A welding cart carries its wire feeder outside one end. We need the cross rail that the feeder hangs on; each cart has two, 365 mm apart in height, so 800 a year.

Take the rail's outer face and mid-height as datum. Two corner posts, angles of 48 × 48 × 3 mm, stand with the inner faces of their end legs in the datum plane. These legs begin 327 mm either side of the middle, and the posts' side legs begin at 372 mm. The feeder's hanger is a plate 620 mm long that lies on the outer face. Its hook passes over the rail with its underside 37.5 mm above mid-height and reaches 26 mm inward. It has M8 bolts 250 mm either side of the middle, 6 mm below mid-height.

Feeder and full spool weigh 29 kg, centred 200 mm out. Assume that one rail takes all the weight. Indoor workshop use.

The hook needs a level ledge, the hanger a flat face, and the posts something to weld to. A channel gives all three from one sheet: S235, 3 mm, laser cut, with two bends and powder coated.

It is 75 mm high, so its top flange meets the hook at 37.5 mm. The flanges run 30 mm inward, past the hook's 26 mm; the bend's 6 mm outside radius leaves 20 mm of flat under the hook. At 736 mm long it laps each post leg by 41 mm for welding and stays 4 mm clear of the side legs. Two 9 mm holes take the hanger's bolts, with their nuts inside the open channel.

Strength doesn't set the section. The feeder's 284 N, spread over 654 mm between posts, gives 23 N m, and the section modulus is about 8,000 mm³: under 3 MPa. The feeder's tilt pulls one rail outward with 29 × 9.81 × 0.2 / 0.365 = 156 N, which the channel also takes easily.

CAD program (OpenSCAD, mm):

```openscad
// End rail.

$fn = 96;

CART_D = 750;
POST_T = 3;
TRAY_D = CART_D - 2 * POST_T;
RAIL_H = 75;
RAIL_W = 30;
RAIL_T = 3;
RAIL_BOLT_Y = 250;
RAIL_BOLT_Z = -6;
CLEAR_8 = 9;
END_RAIL_WIDTH = TRAY_D - 8;
eps = 0.01;

// A long rounded bar, set in from the outside of the rail; its far end lies beyond the flanges.
module rounded_bar(inset, r) {
    offset(r = r) offset(delta = -r)
        translate([-2 * RAIL_W, -RAIL_H / 2 + inset])
            square([2 * RAIL_W - inset, RAIL_H - 2 * inset]);
}

// Bent sheet: the inside radius is one thickness.
module strip_section() {
    intersection() {
        difference() {
            rounded_bar(0, 2 * RAIL_T);
            rounded_bar(RAIL_T, RAIL_T);
        }
        translate([-RAIL_W, -RAIL_H / 2]) square([RAIL_W, RAIL_H]);
    }
}

difference() {
    rotate([90, 0, 0])
        linear_extrude(END_RAIL_WIDTH, center = true)
            strip_section();

    for (y = [-RAIL_BOLT_Y, RAIL_BOLT_Y])
        translate([eps, y, RAIL_BOLT_Z])
            rotate([0, -90, 0])
                cylinder(d = CLEAR_8, h = RAIL_T + 2 * eps);
}
```
